Needed: 2,000 propellers a year for the front vertical thruster of an underwater drone. It must give at least 20 N up or down to hold a load level. The motor runs to 7,000 rpm and reverses; it gives 0.1 N m continuously and 0.17 N m at its peak.

Heights are from the motor's mounting face, on its axis:

- Rotor: 27.5 mm across, flat top at 34 mm, with two M3 threads on a 17 mm circle at 0° and 180°. Four 3.4 mm rinsing holes on the same circle, at 60°, 120°, 240° and 300°, must stay open.
- Motor's fixed flange: 31.2 mm across, top at 4.7 mm.
- Duct: 76 mm bore at the mounting face, opening by 0.75° a side upward.
- A cable spoke crosses the duct up to 10.5 mm high.

It runs flooded, in sand and near fishing line, which must not reach the rotor's gap.

Peak torque is the limit here, not space. A 74.2 mm disc with broad, steep blades would stall this motor, so the three blades span only 26° each at a pitch of 27 mm. I estimate 27 N for 0.165 N m at 7,000 rpm, still to be tested. By proportion, 20 N takes about 0.12 N m, which is more than the motor gives continuously. At 0.1 N m the propeller holds only about 16 N, 4 N short of the need, so it can hold the full load only for short spells. Other blades don't cure that: finer ones at 7,000 rpm and the same efficiency would give 27 x (0.1 / 0.165)^(2/3) = 19 N. So I ask the motor's designer for at least 0.13 N m continuously, in the same outline and with the same threads, so that this propeller fits. It then holds 27 x 0.13 / 0.165 = 21 N. In the same stator that makes 1.3² = 1.7 times the heat, which the windings must shed. Until such a motor is agreed, the need is not met.

The foil is the same both ways because thrust reverses: 2.4 mm thick at the root, 1.5 mm at the tip, 0.3 mm at the edges. Each blade takes 9 N about 13 mm from its root. On a 7.1 x 2.4 mm foil with a modulus near 4 mm³, that is about 30 MPa, modest for glass-filled nylon.

The hub is a cap over the rotor that ends 0.6 mm above the fixed flange. That stops only coarse grains and thick line: most sand is finer than 0.6 mm, fine line can slip in too, and the open 3.4 mm rinsing holes lead straight into the rotor. So the need to keep sand and line out is not met, and no cap with open holes can meet it. The brief wants those holes open, so no cure lies within it, and the lead engineer must choose before the mould is made. Either the new motor is a closed one with a shaft seal, and the hub is redrawn to fit it without rinsing holes, or it is open like this one, and sand and fine line in its rotor are accepted: sand to be rinsed out after each dive, line to be picked out with the propeller off. The model below is drawn for the open motor, with the rinsing holes that the brief asks for. The hub is widest at 13 mm height, where the mould parts. The blades do not overlap, so a two-plate mould with a stepped parting releases them.

CAD program (CadQuery, mm):

```python
"""Front propeller. Three foil blades of even pitch on a hub that caps the rotor; hand 1 is right-handed."""

import math
import cadquery as cq


def polar(radius, angle):
    return radius * math.cos(math.radians(angle)), radius * math.sin(math.radians(angle))


FRONT_DUCT = dict(bore=38)
CLEAR_M3 = 3.4
ROTOR_D = 27.5
BELL_TOP = 34
PROP_SCREWS_R = 8.5
HUB_R, HUB_Z, HUB_WAIST, HUB_T = 15.6, 5.3, 13, 2.5  # the hub is widest at its waist, where its mould parts
FLUSH_D = 3.4
FLUSH_ANGLES = (60, 120, 240, 300)
BLADES, BLADE_Z, TIP_GAP = 3, 18, 0.9
FOIL_ROOT, FOIL_TIP, FOIL_EDGE, FOIL_FULL = 2.4, 1.5, 0.3, 0.6  # thicknesses; the foil is the same both ways, since every thruster reverses
radius, pitch, span = FRONT_DUCT["bore"] - TIP_GAP, 27, 26
hand = 1


def drawn(height, angle):
    """What a wall moves by over this height, at a draft angle."""
    return abs(height) * math.tan(math.radians(angle))


def blade_sections(section):
    """Radial sections along a blade; section(tip radius, height of its middle, share of the foil's full thickness) gives their corners."""
    wires = []
    for k in range(11):
        t = -math.cos(math.pi * (k + 1) / 12) / math.cos(math.pi / 12)
        angle = t * span / 2
        corners = section(radius - (radius - HUB_R) * 0.3 * t ** 4, BLADE_Z + pitch * angle / 360, max(1 - t * t, 0) ** FOIL_FULL)
        points = [cq.Vector(*polar(r, 180 / BLADES + hand * angle), z) for r, z in corners]
        wires.append(cq.Wire.makePolygon(points, close=True))
    return wires


def flush_holes():
    return [polar(PROP_SCREWS_R, angle) for angle in FLUSH_ANGLES]


top = BELL_TOP + HUB_T


def foil(tip, z, share):
    at_root, at_tip = ((FOIL_EDGE + (thick - FOIL_EDGE) * share) / 2 for thick in (FOIL_ROOT, FOIL_TIP))
    return [(HUB_R - 0.9, z - at_root), (tip, z - at_tip), (tip, z + at_tip), (HUB_R - 0.9, z + at_root)]


blade = cq.Solid.makeLoft(blade_sections(foil))
low = HUB_WAIST - 2  # under a blade the hub has a pad, drafted the other way
pad = cq.Solid.makeLoft(blade_sections(lambda tip, z, share: [(HUB_R - 0.6, low), (HUB_R + 0.1, low), (HUB_R + 0.1 + drawn(z - low, 1.2), z), (HUB_R - 0.6, z)]))

# the rim's 1.2 chamfer is measured along the top and down the sloping wall
rim = cq.Vector(HUB_R - 0.4, top)
below_rim = rim + (cq.Vector(HUB_R, HUB_WAIST) - rim).normalized() * 1.2
propeller = (
    cq.Workplane("XZ")
    .polyline([
        (ROTOR_D / 2 + 0.5, HUB_Z),
        (HUB_R - 0.12, HUB_Z),
        (HUB_R, HUB_WAIST),
        (below_rim.x, below_rim.y),
        (rim.x - 1.2, top),
        (0, top),
        (0, BELL_TOP),
        (ROTOR_D / 2 + 0.1, BELL_TOP),
    ])
    .close()
    .revolve(360, (0, 0, 0), (0, 1, 0))
)
for k in range(BLADES):
    for shape in (blade, pad):
        propeller = propeller.union(cq.Workplane(obj=shape).rotate((0, 0, 0), (0, 0, 1), k * 360 / BLADES))

result = (
    propeller
    .faces(">Z").workplane(origin=(0, 0, top))
    .polarArray(PROP_SCREWS_R, 0, 360, 2)
    .hole(CLEAR_M3, HUB_T + 1)
    .faces(">Z").workplane(origin=(0, 0, top))
    .pushPoints(flush_holes())
    .hole(FLUSH_D, HUB_T + 1)
)
```
